Three leads, each 2 mm thick with glass-fibre sleeving, run from a hotplate's housing up to its heated plate. They cross two metal walls on the way, and this part must keep them off both edges.
- Datum: the top of the lip round the housing's hole, z up.
- Housing: a 12 mm hole from z = 0 down to z = -6.5 mm, widening slightly downwards.
- Heat shield: a 1 mm sheet with its underside at z = 4 mm and a 12 mm hole on the same axis. Separate spacers set this gap, and nothing else may hold the two apart.
- The hot plate's underside is at z = 18.7 mm and the plate runs at 250 °C.
- Two of the leads are at 110 V; both walls are earthed.
- The part goes in as the shield is set on the housing and must then stay put without further work.
- Yearly need: 20,000.

Less than 20 mm from a 250 °C plate, a plastic grommet would soften, so I choose steatite, dry-pressed and fired. It insulates as well, should a lead's sleeving wear through.

One bush lines both holes. Its tube is 11.6 mm across, 0.2 mm clear all round in the 12 mm holes, and 13 mm long. It stands out 0.5 mm below the housing's wall and 1 mm above the shield, so no lead can touch a metal edge.

A collar 14.4 mm across sits in the gap between the walls. It is wider than either hole, so the bush is caught without screw or glue. The collar is 3.6 mm thick in a 4 mm gap: it stays loose, the spacers alone set the distance, and the ceramic is never squeezed.

The 8 mm bore takes the three leads with room to thread them. Its ends have 0.4 mm chamfers, because a sharp fired edge would cut the sleeving.

The part in build123d (millimetres):

```python
"""Lead bush."""

from build123d import *

DECK = 55
WALL = 2.5
LIP = 4
BUSH_HOLE = 12
SHIELD_Z = 63
SHIELD_T = 1
UP = (Align.CENTER, Align.CENTER, Align.MIN)
hole = BUSH_HOLE
gap = SHIELD_Z - DECK - LIP
below = LIP + WALL + 0.5
above = SHIELD_T + 1

with BuildPart() as bush:
    with Locations((0, 0, -below)):
        Cylinder(hole / 2 - 0.2, below + gap + above, align=UP)
    Cylinder(hole / 2 + 1.2, gap - 0.4, align=UP)
    Hole(hole / 2 - 2)
    chamfer(bush.edges().filter_by(GeomType.CIRCLE).group_by(SortBy.RADIUS)[0], 0.4)

result = bush.part
```
